On each side of a robot a rail ties the sensor mast's upright and the rear body's wall to the top of a side frame 412 mm long; one piece should serve left and right, 100 a year. From the middle of the frame's length, rearward positive, the frame's top has M6 threads at ±52 and ±130 mm and 6 mm dowels standing 8 mm proud at ±150 mm, all in a line 18.4 mm in from its outer edge; 12.7 mm above it, the upright has M6 threads at −105, −70 and −35 mm with a reamed hole for a 6 mm dowel at −116 mm and a slot along the rail for another at −23 mm, and the wall has M6 threads at 105 and 175 mm, both lying flat against the rail's inner side, 28 mm in from the frame's outer edge. Someone leaning on the mast can put 100 N, forwards or backwards, on each upright 309 mm above those threads, and a load at the body's rear end pulls up on the wall's front screw with about 100 N.

All the faces are flat and square, so the rail is plain 6061 bar, 19.05 × 25.4 mm, sawn to 392 mm and drilled. The 25.4 mm height puts the side threads' line, 12.7 mm up, in the middle of the bar.

The cross holes go right through, so the same rail fits either side. The vertical holes lie between them; the closest pair, a screw at −130 and a dowel at −116 mm, leaves over 5 mm of metal even at the counterbore.

A push on the mast gives 100 × 0.309 = 31 N m. The upright's dowels, 93 mm apart and pressed into reamed holes, take it as about 330 N each, so the screws only clamp.

Underneath, one frame dowel enters a reamed hole and the other a slot along the bar, 1.5 mm longer than the dowel. The pair then fits in spite of scatter in its 300 mm spacing. Counterbores 6.5 mm deep sink the heads of the frame's screws.

The part in FreeCAD (millimetres):

```python
"""Rail. The origin is the middle of the bar, 12.7 mm above the frame's top and at the middle of the frame's length; x points rearward, z up."""

import math
import FreeCAD as App
import Part
from FreeCAD import Vector

CLEAR = {2.5: 2.9, 3: 3.4, 4: 4.5, 5: 5.5, 6: 6.6, 6.35: 6.8, 8: 9}
DRILL_ANGLE = 118
SLOT_TRAVEL, SLOT_PLAY = 1.5, 0.02  # a dowel's room along its slot and across it
RAIL_L, RAIL_W, RAIL_H = 392, 19.05, 25.4
RAIL_BOLT_X, UPRIGHT_BOLT_X, BODY_BOLT_X = (-130, -52, 52, 130), (-105, -70, -35), (105, 175)
RAIL_PIN_X, UPRIGHT_PIN_X = (-150, 150), (-116, -23)  # dowels locate each rail on its frame and each upright on its rail
PIN_D, PIN_DEPTH = 6, 9
BORE_D, BORE_DEPTH = 11, 6.5


def down_hole(x):
    """A counterbored bolt hole through the rail's height."""
    hole = Part.makeCylinder(CLEAR[6] / 2, RAIL_H + 2, Vector(x, 0, -RAIL_H / 2 - 1))
    bore = Part.makeCylinder(BORE_D / 2, BORE_DEPTH + 1, Vector(x, 0, RAIL_H / 2 - BORE_DEPTH))
    return hole.fuse(bore)


def cross_hole(x, d):
    """A plain hole through the rail's width."""
    return Part.makeCylinder(d / 2, RAIL_W + 2, Vector(x, -RAIL_W / 2 - 1, 0), Vector(0, 1, 0))


def pin_hole(x):
    """A reamed blind hole in the underside, with the drill's end beyond the reamed depth."""
    z = -RAIL_H / 2
    pilot, pilot_depth = PIN_D - 0.2, PIN_DEPTH + 0.52
    point = pilot / 2 / math.tan(math.radians(DRILL_ANGLE / 2))
    reamed = Part.makeCylinder(PIN_D / 2, PIN_DEPTH, Vector(x, 0, z))
    drilled = Part.makeCylinder(pilot / 2, pilot_depth, Vector(x, 0, z))
    tip = Part.makeCone(pilot / 2, 0, point, Vector(x, 0, z + pilot_depth))
    return reamed.multiFuse([drilled, tip])


def pin_slot(x):
    """Of two dowels, one stands in a reamed hole and one in a slot that points at it, which takes up the scatter of their distance."""
    z, r = -RAIL_H / 2, (PIN_D + SLOT_PLAY) / 2
    x0, x1 = x - SLOT_TRAVEL / 2, x + SLOT_TRAVEL / 2
    outline = Part.Wire([
        Part.LineSegment(Vector(x0, -r, z), Vector(x1, -r, z)).toShape(),
        Part.Arc(Vector(x1, -r, z), Vector(x1 + r, 0, z), Vector(x1, r, z)).toShape(),
        Part.LineSegment(Vector(x1, r, z), Vector(x0, r, z)).toShape(),
        Part.Arc(Vector(x0, r, z), Vector(x0 - r, 0, z), Vector(x0, -r, z)).toShape(),
    ])
    return Part.Face(outline).extrude(Vector(0, 0, PIN_DEPTH))


part = Part.makeBox(RAIL_L, RAIL_W, RAIL_H, Vector(-RAIL_L / 2, -RAIL_W / 2, -RAIL_H / 2))

cutters = [down_hole(x) for x in RAIL_BOLT_X]
cutters += [cross_hole(x, CLEAR[6]) for x in UPRIGHT_BOLT_X + BODY_BOLT_X]
cutters += [pin_hole(RAIL_PIN_X[0])]
cutters += [cross_hole(x, PIN_D) for x in UPRIGHT_PIN_X]
cutters += [pin_slot(RAIL_PIN_X[1])]
for cutter in cutters:
    part = part.cut(cutter)

result = part.removeSplitter()
Part.show(result)
```
